The rear end of a welded head frame overhangs its thick base plate and is open underneath. Spatter and dust would get in to belts and brushes. Datum: top of the base plate, spindle axis; x toward the work, y to the back.

- The base plate ends at x = −390. The frame's back plate has its outer face at x = −465.
- The walls' lower edges are at z = 0. The front wall's outer face is y = −216; the rear wall starts to slope up at y = 60.
- An air cylinder hangs 3.5 mm above z = 0.
- When the tailstock opens, this end passes over a fixed plate whose top is at z = −4. Nothing may touch.
- No load but its own weight. 80 a year.

There are 3.5 mm free above the walls' lower edges and 4 mm below them, so the closing piece has to be thin and flat. Carrying the base plate on to the back would run into the fixed plate.

I use 2 mm DC01 and lay it under the walls' edges, its top at z = 0. That leaves 2 mm over the fixed plate and the full 3.5 mm under the cylinder. Thicker sheet would eat directly into the running gap, and a lip folded down would touch the fixed plate.

The blank is 75 × 276 mm: from the base plate's edge to the outside of the back plate, and from the front wall to where the rear wall lifts away. It is welded to the base plate and the back plate, so no screw heads stand out below. Plain and symmetrical in thickness, it fits both heads.

The part in CadQuery (millimetres):

```python
"""Floor sheet. Here z = 0 is its underside, which lies 2 below the top of the base plate; x and y are the frame's."""

import cadquery as cq

SHEET = 2
BASE_X = (-390, 78)
BACK_X = -465
FRONT_Y = -216
REAR_Y = 150
HAUNCH = 90

result = (
    cq.Workplane("XY", origin=(BACK_X, FRONT_Y, 0))
    .rect(BASE_X[0] - BACK_X, REAR_Y - HAUNCH - FRONT_Y, centered=False)
    .extrude(SHEET)
)
```
